We need the face piece for three C13 outlets of a rack power strip, 120,000 a year. Datum: front face, centre, +x away from the cord; depths run backwards.

- Channel: lips 46.5 apart, 1.5 thick, flush with the face; grooves behind them to depth 4.1, walls 59 apart. The ledges that floor the grooves, and a second pair at depth 23.4, leave 49 between them; the screw ports along the walls, at depth 8.5 to 13.5, leave 48.
- Length available: 85. Pieces lap 5 behind each seam, at depth 1.8 to 3.8. A link 2.2 past each seam, 18 either side, sets direction.
- Three cores, 24 apart, enter from behind: feet 22.5 × 30.5, earth-side (-x) corners cut by 6.5, backs at 21.1. Ears are 8 wide, 1.5 thick, 33.5 overall, 3 toward +x.
- A 2.3 thick cover, front at 21.1, must be held until assembly. On either side of each outlet it has a window 11.6 long, 20.7 to 23.0 off centre.

Each plug pulls 50 N. Indoors, to 45 °C; UL 94 V-0; two-part mould, no slides.

The piece must carry three cores, run in the channel and hold a cover, all from a mould without slides. I choose PC-ABS V0, which is tough enough for hooks.

A 1.8 mm plate fills the mouth with 0.5 play a side. Rails 55 wide reach 4.25 behind each lip, so a plug's pull goes into the channel. The far end carries the 5 mm lip with two 2.3 holes; the cord end has two tapered pins, so the row links one way only.

Each core sits in a cup whose wall tapers from 1.7 to about 1.3 with draft. Neighbouring cups share a wall, which tapers from 24 − 22.5 = 1.5 to about 1.1. Notches in the rim take the ears with 0.2 play, and their roofs stop the core when a plug is drawn.

Six hooks, 1.5 thick, catch the cover by 0.6. Over 19.6 mm of arm that strains them 1.5 × 1.5 × 0.6 / 19.6² = 0.35%. The rail is notched over every hook, which lets the mould reach the barb directly.

The part in CadQuery (millimetres):

```python
"""Triple module."""

import cadquery as cq

MOUTH = 46.5  # between the lips
LEDGE_W = 5
BEZEL_H, SEAM = 0.4, 0.3
PLAY = 0.2
SIDE_PLAY = 0.5
PLATE_T, RAIL_W, RAIL_T, RAMP = 1.8, 55, 2, 0.7
LAP = 5  # each moulding reaches under the next, further than all seams together can open
LINK_D, LINK_TIP, LINK_HOLE, LINK_AT, LINK_PITCH = 2, 1.5, 2.3, 2.2, 36  # two pins in the lap link the row and set its seams
SKIN = 1.5
DRAFT = 0.6
PLATE_W, RAIL_Z = MOUTH - 2 * SIDE_PLAY, -PLATE_T - RAIL_T


class C13:
    core, key, corner = (15.8, 23), 4.5, 2
    recess, pitch, bezel, length = (22.5, 30.5), 24, (28, 37), 37


class C19:
    depth = 20


CUP_WALL, EAR_W, EAR_X = 1.7, 8, 3  # the ears lie off centre, so that a core goes in one way only
COVER_T = 2.3
HOOK_ROOT, HOOK_TIP, HOOK_LEAN, BARB, BARB_H = 13, 10.6, 0.25, 0.6, 3
BASE = BEZEL_H - C19.depth - SKIN  # cores and contacts stand here
CATCH = BASE - COVER_T


def module_length(kind, count):
    return kind.length + (count - 1) * kind.pitch


def outlets(kind, count):
    return [((i - (count - 1) / 2) * kind.pitch, 0, 0) for i in range(count)]


def tray(room):
    """A face plate, flush with the lips. Its rails run in the housing's grooves, and lead with a lip that laps under the next plate."""
    length = room - PLAY
    plate = (
        cq.Workplane("XY", origin=(0, 0, -PLATE_T))
        .rect(length, PLATE_W)
        .extrude(PLATE_T, taper=DRAFT)
        .faces(">Z").edges().chamfer(SEAM)
    )
    inside = (
        cq.Workplane("XY", origin=(0, 0, RAIL_Z))
        .rect(length - 2 * SKIN, PLATE_W - 2 * SKIN)
        .extrude(RAIL_T)
        .edges("|Z").fillet(1)
    )
    rails = (
        cq.Workplane("XY", origin=(LAP, 0, RAIL_Z))
        .rect(length, RAIL_W)
        .extrude(RAIL_T)
        .cut(inside)
        .faces(">X").edges(">Z").chamfer(RAMP)
    )
    return plate.union(rails)


def links(x):
    """The two pins, or their holes, behind the seam at x."""
    return [(x + LINK_AT, side * LINK_PITCH / 2) for side in (1, -1)]


def drafted(outline, start, end, angle=DRAFT):
    """The outline drawn from one height to another, narrowing as it goes; a negative angle widens it."""
    return (
        cq.Workplane("XY", origin=(0, 0, start))
        .placeSketch(cq.Sketch().face(outline))
        .extrude(end - start, taper=angle)
    )


def outlet_outline(kind, size):
    """The core's or the recess's outline; on a C13 the two corners at the earth side are cut off as a key."""
    ring = (size[0] - kind.core[0]) / 2
    x, y = size[0] / 2, size[1] / 2
    key = kind.key + 0.6 * ring
    outline = cq.Wire.makePolygon(
        [(x, -y, 0), (x, y, 0), (key - x, y, 0), (-x, y - key, 0), (-x, key - y, 0), (key - x, -y, 0)],
        close=True,
    )
    return outline.fillet2D(kind.corner + ring / 2, outline.Vertices())


def hook():
    root, neck, tip = PLATE_W / 2, PLATE_W / 2 + HOOK_LEAN, CATCH - BARB_H
    # a hook seen from the side of the strip: it narrows toward its tip
    face = (
        cq.Workplane("XZ")
        .polyline([(-HOOK_ROOT / 2, RAIL_Z), (-HOOK_TIP / 2, tip), (HOOK_TIP / 2, tip), (HOOK_ROOT / 2, RAIL_Z)])
        .close()
        .extrude(RAIL_W, both=True)
    )
    return (
        cq.Workplane("YZ")
        .polyline([(root - SKIN, RAIL_Z), (neck - SKIN, tip), (neck - BARB, tip), (neck + BARB, CATCH - BARB),
                   (neck + BARB, CATCH), (neck, CATCH), (root, RAIL_Z)])
        .close()
        .extrude(HOOK_ROOT, both=True)
        .intersect(face)
    )


def rail_notch():
    """The mould reaches a barb through it. Its ramps lead the rail into the groove."""
    x = HOOK_ROOT / 2
    return (
        cq.Workplane("XZ", origin=(0, PLATE_W / 2, 0))
        .polyline([(-x, RAIL_Z), (x, RAIL_Z), (x, -PLATE_T - RAMP), (x + RAMP, -PLATE_T),
                   (-x - RAMP, -PLATE_T), (-x, -PLATE_T - RAMP)])
        .close()
        .extrude(-LEDGE_W)
    )


def both_sides(tool):
    return tool.union(tool.rotate((0, 0, 0), (0, 0, 1), 180))


kind = C13
count = 3

length, notches = module_length(kind, count), both_sides(rail_notch())
plate, arms, mouth = tray(length), both_sides(hook()), outlet_outline(kind, kind.recess)
rim = BASE + PLAY  # so that the barbs always get over the cover
cup = drafted(mouth.offset2D(CUP_WALL)[0], -PLATE_T, rim)
recess = drafted(mouth, -PLATE_T, rim, -DRAFT)
opening = drafted(mouth, BEZEL_H, -PLATE_T, 0)
bezel = (
    cq.Workplane("XY")
    .rect(kind.bezel[0] + (count - 1) * kind.pitch, kind.bezel[1])
    .extrude(BEZEL_H)
    .edges("|Z").fillet(1)
)
# seats for the core's ears
seat = cq.Workplane("XY", origin=(EAR_X, 0, rim)).rect(EAR_W + PLAY, PLATE_W).extrude(SKIN)

body = plate.union(bezel)
for at in outlets(kind, count):
    body = body.cut(opening.translate(at))
for at in outlets(kind, count):
    body = body.union(cup.translate(at))
for at in outlets(kind, count):
    body = body.cut(recess.translate(at)).cut(seat.translate(at))
for at in outlets(kind, count):
    body = body.union(arms.translate(at)).cut(notches.translate(at))

holes = (
    cq.Workplane("XY", origin=(0, 0, RAIL_Z))
    .pushPoints(links(length / 2))
    .circle(LINK_HOLE / 2)
    .extrude(RAIL_T)
)
body = body.cut(holes)
for x, y in links(-length / 2):
    pin = cq.Solid.makeCone(LINK_TIP / 2, LINK_D / 2, RAIL_T, cq.Vector(x, y, RAIL_Z), cq.Vector(0, 0, 1))
    body = body.union(cq.Workplane(obj=pin))

result = body
```
